A seal is wanted for the joint between a motor's encoder cover and the flange in front of it, to IP65. Sizes in mm from the shaft axis.

- The cover is 156 across the flats and the flange 155.4. Each corner folds in through (78, 38.2), (52, 52) and (38.2, 78), rounded there by 8, 10 and 8.
- The flange's inside wall is 74 from the axis on the flats. It comes inward round M4 screws at (68, 32) and at each quarter turn, to about 7 from the screw's axis.
- The cover's inside wall is 74.5 from the axis on the flats. Beside each screw a pry slot, 6 wide and centred 26 from the middle of the side, cuts the cover's edge back to 76 from the axis.
- Outside each screw the flange's corner is cut away, 5 deep, up to 6.5 from the screw's axis.
- On each screw a steel washer ISO 7089 M4, 9 across and 0.8 thick, sets the gap between the faces.
- Noses on the cover pass through the joint, with their outer sides 73.7 from the axis.
- The air may carry oil mist. The joint is opened for service.
- 5,000 a year.

The washers fix the gap at 0.8 mm, so the sheet's thickness sets the squeeze. 1 mm gives 20 per cent, however hard the screws are tightened. But the standard lets a washer be 0.7 to 0.9 mm thick, which makes it 10 to 30 per cent, and a 0.9 mm sheet on 0.9 mm washers isn't squeezed at all. So each lot of sheet must be gauged against its washers, and be 0.15 to 0.3 mm thicker than they are. NBR stands oil, and a flat ring is cut from sheet on a steel-rule die.

The outline stays 0.4 mm inside the cover's edge and 0.1 mm inside the flange's, except in the pry slots and over the flange's cut-away corners, where the rubber lies bare. The seal runs inside the screws and doesn't need it there, but a blade in a slot can cut it, so the gasket must be looked over at each opening. The window's flats are 74 mm from the axis, which clears the noses by 0.3 mm and leaves a strip 3.6 mm wide. The cover's wall presses 3.1 mm of that, and 2.3 mm at the pry slots. Round the screws the window swings inward, and the strip between hole and window is at least 3.3 mm.

The screw holes are 8.4 mm. They grip the washers, so that gasket and spacers can be handled and fitted as one piece. Holes of 8.8 mm would grip washers of the full 9 mm, but the standard allows washers down to 8.64 mm, and those would drop out. 8.4 mm is at least 0.24 mm smaller than any washer.

The part in CadQuery (millimetres):

```python
"""Cover gasket."""

from math import cos, radians, sin, tan
import cadquery as cq

gasket_t = 1
cover_half, fold, fold_angle = 78, 52, 28
shoulder_r, fold_r = 8, 10
neck_wall = 4
cover_screw_xy, cover_boss = (68, 32), 7.5
spacer_d = 9  # ISO 7089 allows 8.64 to 9, and the gasket's holes grip them all


def polar(r, angle):
    return r * cos(radians(angle)), r * sin(radians(angle))


def slope(angle):
    return tan(radians(angle))


def turned(corners, angle):
    c, s = polar(1, angle)
    return [(x * c - y * s, x * s + y * c, *r) for x, y, *r in corners]


def repeated(corners, count):
    return [corner for k in range(count) for corner in turned(corners, k * 360 / count)]


def rounding(before, corner, after):
    """Start, middle and end of the arc that rounds a corner (x, y, radius)."""
    point = cq.Vector(corner[:2])
    a, b = ((cq.Vector(other[:2]) - point).normalized() for other in (before, after))
    opening, r = a.getAngle(b) / 2, corner[2]
    return [point + a * (r / tan(opening)), point + (a + b).normalized() * (r / sin(opening) - r), point + b * (r / tan(opening))]


def outline(corners):
    """A closed wire through corners (x, y, radius)."""
    arcs = [rounding(corners[k - 2], corners[k - 1], corners[k]) for k in range(len(corners))]
    last = arcs[-1][-1]
    wire = cq.Workplane("XY").moveTo(last.x, last.y)
    for start, middle, end in arcs:
        if (start - last).Length > 1e-6:
            wire = wire.lineTo(start.x, start.y)
        wire = wire.threePointArc((middle.x, middle.y), (end.x, end.y))
        last = end
    return wire.close()


def flank_y(x, inset):
    """Where the folded-in corner of the cover, moved in by inset, crosses x."""
    return fold - inset / cos(radians(fold_angle)) - (x - fold) * slope(fold_angle)


def folded_quarter(inset):
    side, middle = cover_half - inset, flank_y(0, inset) / (1 + slope(fold_angle))
    return [(side, flank_y(side, inset), shoulder_r - inset), (middle, middle, fold_r + inset), (flank_y(side, inset), side, shoulder_r - inset)]


def folded(inset=0):
    """Outline of the encoder flange and the cover."""
    return repeated(folded_quarter(inset), 4)


def folded_room(wall, boss_r=cover_boss):
    """Their inside: it passes round one screw boss in each quarter."""
    x, y = cover_screw_xy
    around = [(cover_half - wall, y - boss_r, 3.4), (x - boss_r - 1.5, y - boss_r, boss_r - 1), (x - boss_r + 2.5, flank_y(x - boss_r + 2.5, wall), 3.4)]
    return repeated(around + folded_quarter(wall)[1:], 4)


cover_screws = repeated([cover_screw_xy], 4)
gasket_outline, gasket_window, gasket_hole = folded(0.4), folded_room(neck_wall, cover_boss + 0.5), spacer_d - 0.6

gasket = (
    outline(gasket_outline)
    .extrude(gasket_t)
    .cut(outline(gasket_window).extrude(gasket_t))
    .pushPoints(cover_screws)
    .circle(gasket_hole / 2)
    .cutThruAll()
)

result = gasket
```
